Job: take the slow turn from two cycloid discs to a robot arm. Heights: from the gear-side face, outward positive.

- Drive: six sleeves, 4.6 mm bore, 0.002 play, from 30° on a 22 mm circle. Discs push at -4.1 and -11.9, each 909 N on one sleeve at every start with equal shares, half more momentarily. A loose ring at -16.06 can tie the far ends, with 4.594 mm sockets 2.5 deep and M2.5 screws reaching 3.5 in.
- Support: crossed rollers, 2.5 mm, on a 29.5 mm circle at 2.74. Fixed parts leave 30 mm beside them, 27 mm from 5.04 up.
- Shaft: 2 x 3.5 mm rollers on a 9.498 mm journal, 0.35 to 3.85; a 7 x 11 x 2 seal to 7.04.
- Output: seal lip on 23.5 mm; arm face at 9.74, six M3 on 18 mm from 0°, a 3 mm dowel at 210°.

1,000 yearly.

Separate pressed posts come to mind first. At a radius of 13.3 mm their holes would run into the raceway, which is cut to 13.1, once deeper than about 2.4 mm. So the six posts are one piece with the flange, milled from a turned ring on its back.

The tie ring is needed. Alone, a 4.6 mm post would bend at 909 x 11.1 / 9.54 = 1,060 MPa. Tied, I estimate 375 at the root and 560 in its 0.8 mm fillet, against about 860 that carburised steel endures.

16MnCr5 gives hard tracks and posts over a tough core, and the threads are stopped off to stay soft. The rim is 29 mm with the vee ground in; a 13.5 mm bore inside it is the shaft rollers' track. The neck is 23.5 mm, with M3 threads 4.5 deep. The posts measure 4.598 mm, for 0.002 play in the sleeves, and are jig-ground last, true to the tracks.

The part in CadQuery (millimetres):

```python
"""Output flange."""

from math import cos, dist, radians, sin, sqrt
import cadquery as cq

BREAK, LEAD_IN = 0.2, 0.3
END_PLAY, ROOM = 0.1, 0.3  # beside a piece that runs between faces; between pieces that pass each other
SLEEVE_PLAY = 0.002
RACE_T = 2
BOSS_H = 3.2
SPIGOT_H = 2.4
RACE_SPIGOT_H = 1.5
OUTPUT_D, OUTPUT_PROUD = 23.5, 0.3
OUTPUT_PCD, OUTPUT_HOLES, OUTPUT_THREAD, OUTPUT_PITCH = 18, 6, 3, 0.5
OUTPUT_THREAD_DEPTH, OUTPUT_DRILL_DEPTH = 4.5, 5.3
LOCATOR_D, LOCATOR_ANGLE = 3, 210  # for a 3 mm dowel, ISO 8734
LOCATOR_DEPTH = 3
CENTRE_D, CENTRE_DEPTH, LEDGE_D, LEDGE_T = 9, 2.2, 8.2, 0.5
ROLLER_PCD = 29.5
ROLLER_D = 2.5
RACE_GAP, RACE_RELIEF, RELIEF_DEPTH, RACE_HALF_W = 0.25, 0.5, 0.15, 2
PIN_L = 15.8
DISC_T, DISC_GAP = 7.4, 0.42
POSTS, POST_PCD, POST_FILLET = 6, 22, 0.8
POST_ANGLE = 180 / OUTPUT_HOLES  # between the tapped holes
SLEEVE_BORE = 4.6
POST_D = SLEEVE_BORE - SLEEVE_PLAY
SUPPORT_T = 4
SOCKET_DEPTH = 2.5
POST_THREAD = 2.5
POST_CORE = 2.05
POST_THREAD_DEPTH = 4.3
POST_DRILL_DEPTH = 5.1
JOURNAL_BORE = 13.5
HUB_D = 14
STUB = 6
INPUT_SEAL, CENTRE_SEAL = (HUB_D, 20, 3), (7, 11, 2)  # bore, outside, width
SEAL_STOP_T = 0.8
Z_BASE = STUB
Z_THRUST = Z_BASE + INPUT_SEAL[2] + SEAL_STOP_T
Z_SUPPORT = Z_THRUST + ROOM + POST_THREAD
Z_FLOOR = Z_SUPPORT + SUPPORT_T  # the discs lie between floor and ceiling, with a spacer in each gap
Z_DISCS = [Z_FLOOR + DISC_GAP + k * (DISC_T + DISC_GAP) for k in range(2)]
Z_CEILING = Z_DISCS[1] + DISC_T + DISC_GAP
Z_LOWER_RACE = Z_FLOOR + PIN_L + END_PLAY + SPIGOT_H
Z_UPPER_RACE = Z_LOWER_RACE + RACE_T
Z_SHOULDER = Z_UPPER_RACE + RACE_T
Z_BOSS = Z_SHOULDER + BOSS_H
Z_FACE = Z_BOSS + OUTPUT_PROUD
Z_ROLLERS = Z_UPPER_RACE - RACE_SPIGOT_H
VEE = ROLLER_D / sqrt(2)  # from a roller's middle to the root of each race


def polar(pcd, angle):
    return (pcd / 2 * cos(radians(angle)), pcd / 2 * sin(radians(angle)))


def chamfered(corners):
    """The points (radius, z) of a turned outline, from its corners (diameter, z) or (diameter, z, chamfer)."""
    plain, points = [(c[0] / 2, c[1]) for c in corners], []
    for k, (r, z) in enumerate(plain):
        if len(corners[k]) == 2:
            points.append((r, z))
            continue
        for other in (plain[k - 1], plain[(k + 1) % len(plain)]):
            share = corners[k][2] / dist((r, z), other)
            points.append((r + (other[0] - r) * share, z + (other[1] - z) * share))
    return points


def circles(part, d, z):
    return part.edges("%CIRCLE").filter(lambda e: abs(e.radius() - d / 2) < 0.01 and abs(e.Center().z - z) < 0.01)


RACE_FLANK = VEE - RACE_GAP
OUTPUT_H = Z_FACE - Z_CEILING
INNER_RACE_D = ROLLER_PCD - 2 * RACE_GAP
VEE_Z = Z_ROLLERS - Z_CEILING
INNER_RACE_H = VEE_Z + RACE_HALF_W
VEE_FOOT_D = ROLLER_PCD - 2 * VEE + RACE_RELIEF
VEE_ROOT_D = VEE_FOOT_D - 2 * RELIEF_DEPTH
LEDGE_Z = OUTPUT_H - CENTRE_DEPTH - LEDGE_T
POST_L = Z_CEILING - Z_FLOOR + SOCKET_DEPTH
OUTPUT_SECTION = [
    (JOURNAL_BORE, 0, LEAD_IN), (INNER_RACE_D, 0, BREAK), (INNER_RACE_D, VEE_Z - RACE_FLANK), (VEE_FOOT_D, VEE_Z - RACE_RELIEF / 2),
    (VEE_ROOT_D, VEE_Z - RACE_RELIEF / 2), (VEE_ROOT_D, VEE_Z + RACE_RELIEF / 2), (VEE_FOOT_D, VEE_Z + RACE_RELIEF / 2),
    (INNER_RACE_D, VEE_Z + RACE_FLANK), (INNER_RACE_D, INNER_RACE_H), (OUTPUT_D, INNER_RACE_H), (OUTPUT_D, OUTPUT_H, LEAD_IN),
    (CENTRE_D, OUTPUT_H, LEAD_IN), (CENTRE_D, LEDGE_Z + LEDGE_T), (LEDGE_D, LEDGE_Z + LEDGE_T), (LEDGE_D, LEDGE_Z), (CENTRE_SEAL[1], LEDGE_Z),
    (CENTRE_SEAL[1], SUPPORT_T, LEAD_IN), (JOURNAL_BORE, SUPPORT_T)]

flange = cq.Workplane("XZ").polyline(chamfered(OUTPUT_SECTION)).close().revolve(360, (0, 0, 0), (0, 1, 0))

# the posts are jig-ground after hardening, by an outside firm
posts = cq.Workplane("XY").polarArray(POST_PCD / 2, POST_ANGLE, 360, POSTS).circle(POST_D / 2).extrude(-POST_L)
flange = flange.union(posts)
flange = circles(flange, POST_D, 0).fillet(POST_FILLET)
flange = circles(flange, POST_D, -POST_L).chamfer(LEAD_IN)

post_ends = cq.Workplane(cq.Plane(origin=(0, 0, -POST_L), xDir=(1, 0, 0), normal=(0, 0, -1)))
flange = (
    flange.copyWorkplane(post_ends)
    .polarArray(POST_PCD / 2, POST_ANGLE, 360, POSTS)
    .cskHole(POST_THREAD, POST_THREAD + BREAK, 90, POST_THREAD_DEPTH)
    .polarArray(POST_PCD / 2, POST_ANGLE, 360, POSTS)
    .hole(POST_CORE, POST_DRILL_DEPTH)
)

output_face = cq.Workplane("XY", origin=(0, 0, OUTPUT_H))
flange = (
    flange.copyWorkplane(output_face)
    .polarArray(OUTPUT_PCD / 2, 0, 360, OUTPUT_HOLES)
    .cskHole(OUTPUT_THREAD, OUTPUT_THREAD + 2 * BREAK, 90, OUTPUT_THREAD_DEPTH)
    .polarArray(OUTPUT_PCD / 2, 0, 360, OUTPUT_HOLES)
    .hole(OUTPUT_THREAD - OUTPUT_PITCH, OUTPUT_DRILL_DEPTH)
    .pushPoints([polar(OUTPUT_PCD, LOCATOR_ANGLE)])
    .cskHole(LOCATOR_D, LOCATOR_D + 2 * LEAD_IN, 90, LOCATOR_DEPTH)
)

result = flange
```
